An encoder rides on the end of a motor's shaft, and its body must be kept from turning while it follows 0.035 mm of run-out and play sideways and about 0.1 mm along the shaft. About the shaft's axis, the motor offers two posts with M3 threads, 54 mm apart on the horizontal line, and the encoder's body has two M3 threads, 29 mm apart on the vertical line, practically in the same plane; the shaft's 9 mm cone passes through the middle, and the encoder's 12 mm hub turns on it from 0.5 mm behind the posts' faces. The body's angle must be adjustable by 5 degrees each way, the room is 70 mm across, and 20,000 are needed a year.

The part has to be stiff in one direction and soft in the others, which a flat spring does without play. It is stamped from 0.3 mm hard 301 strip.

A stiff frame lies between two pairs of links, 0.8 mm wide. The links to the posts run vertically and bend for sideways movement; those to the encoder run horizontally and bend for vertical movement. All bend along the shaft. Torque only pulls and pushes on them along their length.

The free lengths are 11 mm at the posts and 13.7 mm at the encoder. Four clamped links give 4 x 12EI / L³, about 92 and 48 N/mm, so 0.035 mm of run-out loads the encoder with about 3 N at most.

The post holes are curved slots that allow 6 degrees each way. The middle hole is 13 mm, so the 12 mm hub, only 0.2 mm behind the strip, can't rub on it.

The part in FreeCAD (millimetres):

```python
"""Encoder flexure. A rigid frame between two pairs of thin links: those to the posts give along x, those to the encoder along y, all give along the shaft.
Torque only pulls and pushes on them."""

import math
import FreeCAD as App
import Part
from FreeCAD import Vector

POST_CIRCLE = 54
FLEXURE_T, FLEXURE_HOLE, FLEXURE_SLOT, FLEXURE_TAB = 0.3, 13, 12, (7.4, 12)  # the slots turn 12 degrees
LINK_W, LINK_REACH, LINK_SLIT, FRAME_L, FRAME_W, HORN_W, FLEXURE_EYE = 0.8, 17, 1.2, 44.8, 20, 3, 6.6
ENCODER_CIRCLE = 29
CLOSE_HOLE = 3.2


def polar(radius, degrees):
    return Vector(radius * math.cos(math.radians(degrees)), radius * math.sin(math.radians(degrees)), 0)


def ring_of(diameter, count, start=0):
    return [polar(diameter / 2, start + 360 / count * k) for k in range(count)]


def plate(length, width, x=0, y=0):
    """A flat block centred on x, y."""
    return Part.makeBox(length, width, FLEXURE_T, Vector(x - length / 2, y - width / 2, 0))


def disc(diameter, centre=Vector(0, 0, 0)):
    return Part.makeCylinder(diameter / 2, FLEXURE_T, centre)


def arc_slot(angle):
    """A round-ended slot along the post circle, centred on angle."""
    radius, end = POST_CIRCLE / 2, CLOSE_HOLE / 2
    a, b = angle - FLEXURE_SLOT / 2, angle + FLEXURE_SLOT / 2
    inner, outer = radius - end, radius + end
    arcs = [
        Part.Arc(polar(outer, a), polar(outer, angle), polar(outer, b)),
        Part.Arc(polar(outer, b), polar(radius, b) + polar(end, b + 90), polar(inner, b)),
        Part.Arc(polar(inner, b), polar(inner, angle), polar(inner, a)),
        Part.Arc(polar(inner, a), polar(radius, a) + polar(end, a - 90), polar(outer, a)),
    ]
    return Part.Face(Part.Wire([arc.toShape() for arc in arcs])).extrude(Vector(0, 0, FLEXURE_T))


ENCODER_FEET = ring_of(ENCODER_CIRCLE, 2, 90)

side = FRAME_L / 2 + LINK_SLIT
flexure = plate(2 * (side + LINK_W), 2 * (LINK_REACH + HORN_W))
for s in (1, -1):
    flexure = flexure.cut(plate(2 * LINK_REACH, LINK_REACH, 0, s * (FRAME_W + LINK_REACH) / 2))

added = []
for foot in ENCODER_FEET:
    added.append(plate(2 * LINK_REACH, LINK_W, 0, foot.y))
    added.append(disc(FLEXURE_EYE, foot))
for s in (1, -1):
    added.append(plate(*FLEXURE_TAB, s * (side + FLEXURE_TAB[0] / 2)))
flexure = flexure.multiFuse(added).removeSplitter()

for s in (1, -1):
    flexure = flexure.cut(plate(LINK_SLIT, 2 * LINK_REACH, s * (side - LINK_SLIT / 2)))
flexure = flexure.removeSplitter()

# every upright corner is rounded
flexure = flexure.makeFillet(0.5, [e for e in flexure.Edges if e.BoundBox.ZLength > FLEXURE_T / 2])

flexure = flexure.cut(disc(FLEXURE_HOLE))
for foot in ENCODER_FEET:
    flexure = flexure.cut(disc(CLOSE_HOLE, foot))
for angle in (0, 180):
    flexure = flexure.cut(arc_slot(angle))

result = flexure
Part.show(result)
```
